A drone stands on a turning shaft, whose lowest bearing must be held on the base plate of its cage.

- Bearing: 32 mm outside, 13 mm wide. Its inner ring's shoulder is 20.4 mm across, and turns.
- Plate: 4 mm thick, with a recess 32 mm across and 1 mm deep in its upper face for the outer ring. Three 3.4 mm holes lie at 19.5 mm radius.
- The work above hides the part, so it can be fastened only from under the plate.
- Screw heads on the rotor sweep past 15 mm above the plate's upper face, out to 16 mm radius.
- Load: a leaning landing tips the shaft with an estimated 26 N m.
- Number needed: 5 a year.

A cup turned over the bearing does the job: the outer ring is held between the cup's lip and the plate. The bore is 12 mm deep, so the ring stands 1 mm proud and centres the cup in the plate's recess. No separate spigot is needed.

The lip is 2 mm thick with a 28 mm opening, which overlaps the outer ring by 2 mm and clears the turning shoulder by 3.8 mm all round. The total height is 14 mm, 1 mm below the passing screw heads.

The three holes are tapped M3 for 7 mm from the plate side and stay blind. At 46 mm outside diameter they have 2 mm of metal on each side. If the cup tips about its rim, 26 N m pulls the worst screw with about 510 N, which an M3 screw takes.

It is turned from 6061-T6, so that bore and face are cut true to each other. The bearing's bore is masked when the cup is anodised.

CAD program (OpenSCAD, mm):

```openscad
// Base housing. Tapped, so that it is screwed on from under the base plate.

$fn = 96;
eps = 0.01;

M3 = 3;
M3_TAP_DRILL = 2.5;
TAP_RUN_OUT = 2.5;
LEAD_IN = 0.4;
RECESS = 1;  // each outer ring stands proud of its housing, and is its pilot in the plate
HOUSING_LIP_T = 2;
HOUSING_SCREWS = 3;
BASE_BEARING_D = 32;  // it holds the aircraft upright in a tilted landing
BASE_BEARING_W = 13;
BASE_HOUSING_D = 46;
BASE_HOUSING_LIP = 28;
BASE_HOUSING_BOLTS = 19.5;
BASE_HOUSING_THREAD = 7;
BASE_HOUSING_H = BASE_BEARING_W - RECESS + HOUSING_LIP_T;

// Points evenly spaced on a circle.
module ring(r, count, start = 0) {
    for (k = [0 : count - 1])
        rotate([0, 0, start + 360 * k / count])
            translate([r, 0, 0])
                children();
}

module cup() {
    outer = BASE_HOUSING_D / 2;
    bore = BASE_BEARING_D / 2;
    lip = BASE_HOUSING_LIP / 2;
    seat = BASE_HOUSING_H - HOUSING_LIP_T;

    rotate_extrude()
        polygon([
            [bore + LEAD_IN, 0],
            [outer - LEAD_IN, 0],
            [outer, LEAD_IN],
            [outer, BASE_HOUSING_H],
            [lip, BASE_HOUSING_H],
            [lip, seat],
            [bore, seat],
            [bore, LEAD_IN]
        ]);
}

module tapped_hole() {
    translate([0, 0, -eps]) {
        cylinder(d = M3, h = BASE_HOUSING_THREAD + eps);
        cylinder(d = M3_TAP_DRILL, h = BASE_HOUSING_THREAD + TAP_RUN_OUT + eps);
    }
}

difference() {
    cup();
    ring(BASE_HOUSING_BOLTS, HOUSING_SCREWS) tapped_hole();
}
```
